The upper edge of a hopper's far side needs a stiff rail; two are needed a year. Positions run from its front end.

A 3 mm aluminium side plate covers its outer face and ends at 668 mm. The tub wall's flange meets its underside from 115 to 620 mm. A 25 mm square cross bar from the opposite rail butts against its inner face at 95 mm.

At 217 mm a 16 mm round spigot passes square through plate and rail. It brings in 1,000 N from a lift actuator whose line lies 89 mm outboard of the rail's outer face, so it twists the rail strongly.

A bracket with a 0.22 kg camera is held from outside by M4 screws at 530 and 555 mm; there is no reaching a nut behind. Two 8 mm holes for users' attachments pass right through at 30 and 175 mm. The frame is welded.

Twist governs here, so I want a closed section. The lift load acts about 101 mm from the middle of a 25 mm rail and makes 101 N m. In a 25 × 25 × 2 mm tube the shear is 101,000 / (2 × 23² × 2) = 48 MPa, even if one side of the spigot takes it all. An open angle of the same wall would twist far more.

Beside a weld 6061-T6 softens and yields at about 60 MPa in shear, so the wall at the spigot holds with little to spare. The 8 mm hole at 175 mm leaves 15 of the wall's 23 mm, and the shear there is 48 × 23 / 15 = 73 MPa. Unsoftened T6 bears that, as it yields at about 140 MPa in shear; the rail's long seams to plate and flange must therefore leave out the stretch from 145 to 205 mm.

The tube is stock 6061-T6, sawn square to 665 mm, just short of the plate's end. Its flat faces suit the plate, the flange and the cross bar.

A 16.25 mm hole crosses both walls for the spigot, which can then be welded to the inner wall, where the plate does not cover it. The two 8 mm holes also go right through.

The camera's M4 threads pierce only the outer wall. They are tapped together with the side plate after welding, which gives 5 mm of thread and needs no nuts.

CAD program (build123d, mm):

```python
"""Far top rail."""

from build123d import *

AXLE_END_U = 255
RAIL_L = 665
RAIL_W = 25
RAIL_WALL = 2
LIFT_AT = 217
PLATE_U, PLATE_T = 176, 3
SPARE_HOLES, SPARE_D = (30, 175), 8  # right through side plate and rail
LIFT_BOSS_OUT = [(16, RAIL_W + PLATE_T + 2), (25, AXLE_END_U - PLATE_U - PLATE_T)]
LIFT_HOLE = LIFT_BOSS_OUT[0][0] + 0.25
CAMERA_SCREWS = (530, 555)
UP = (0, 0, 1)


def outline(corners, plane=Plane.XY):
    """A closed figure through corners (x, y) or (x, y, radius)."""
    with BuildSketch(plane, mode=Mode.PRIVATE) as figure:
        with BuildLine():
            Polyline(*[c[:2] for c in corners], close=True)
        make_face()
        for c in corners:
            if len(c) > 2 and c[2]:
                fillet(figure.vertices().sort_by_distance((c[0], c[1], 0))[0], c[2])
    return figure.sketch


def drill(d, depth, at, along, point=True, sink=0):
    """Takes a hole out of the piece in hand, with the drill's point and a 90 degree countersink."""
    mouth = [(sink / 2, 0), (d / 2, (sink - d) / 2)] if sink else [(d / 2, 0)]
    plane = Plane(at, z_dir=along)
    section = outline([(0, -1), (mouth[0][0], -1), *mouth, (d / 2, depth), (0, depth + 0.3 * d * point)],
                      Plane(at, x_dir=plane.x_dir, z_dir=-plane.y_dir))
    revolve(section, Axis(at, along), mode=Mode.SUBTRACT)


def box_section(w, h, wall):
    with BuildSketch(Plane.YZ, mode=Mode.PRIVATE) as section:
        Rectangle(w, h)
        Rectangle(w - 2 * wall, h - 2 * wall, mode=Mode.SUBTRACT)
    return section.sketch


def make_near_top_rail():
    with BuildPart() as rail:
        extrude(box_section(RAIL_W, RAIL_W, RAIL_WALL), RAIL_L)
        with Locations((LIFT_AT, 0)):
            Hole(LIFT_HOLE / 2)
        with Locations(*[(along, 0) for along in SPARE_HOLES]):
            Hole(SPARE_D / 2)
    return rail.part


with BuildPart() as rail:
    add(make_near_top_rail())
    for x in CAMERA_SCREWS:
        drill(4, 2 * RAIL_WALL, (x, 0, -RAIL_W / 2), UP)

result = rail.part
```
